- Keeps a drone's battery, about 0.4 kg, pressed down on its rails so that it can't rattle in flight. Two are used, side by side.
- The battery slides in and out from the rear at every change, and rubs along this part.
- Datum: the centre of the circuit board above the battery; x forward.
- The board's underside is 2.1 mm above two raised runners on the battery's lid. Each runner is 8 mm wide, centred at y = ±11, and reaches from x = -53 to 41 when the battery is home.
- On the board's underside, rubber buttons 3.6 mm across stand at (±17.5, ±17.5), and a connector begins at x = 43.
- Must take up the tolerances of shell, board and battery.
- 40,000 a year.

The gap of 2.1 mm varies with three parts' tolerances, so the strip has to be soft. A moulded spring would need a mould and a fixing; foam with adhesive on its back needs only a cutting die.

I make it 3 mm thick. The runner squeezes it by 0.9 mm, or 30%, which leaves travel both ways. Bare foam would drag and tear as the battery slides, so its face carries a slippery film.

It is 8 mm wide, as the runner is, and clears the rubber buttons by 0.7 mm. It is 86 mm long, from x = -50 to 36: both ends lie within the runner's length, so the whole strip presses, and it stops short of the connector. The corners are rounded to 1 mm, so that they don't lift and peel.

The model, in FreeCAD:

```python
"""Bay strip. Its lower face, z = 0, is a slippery film; its back, z = 3, sticks to the board's underside. x runs from the board's centre, but y from the strip's own middle, which lies over a runner at y = 11 or -11."""

import FreeCAD as App
import Part
from FreeCAD import Vector

RUNNER_W = 8
STRIP_X, STRIP_T = (-50, 36), 3  # foam under the main board: the runners squeeze it by 30%, and it holds the battery down on its rails


def block(x0, x1, y0, y1, z0, z1, corner=0.0):
    box = Part.makeBox(x1 - x0, y1 - y0, z1 - z0, Vector(x0, y0, z0))
    if corner:
        upright = [e for e in box.Edges if e.BoundBox.ZLength > (z1 - z0) / 2]
        box = box.makeFillet(corner, upright)
    return box


result = block(*STRIP_X, -RUNNER_W / 2, RUNNER_W / 2, 0, STRIP_T, 1)
Part.show(result)
```
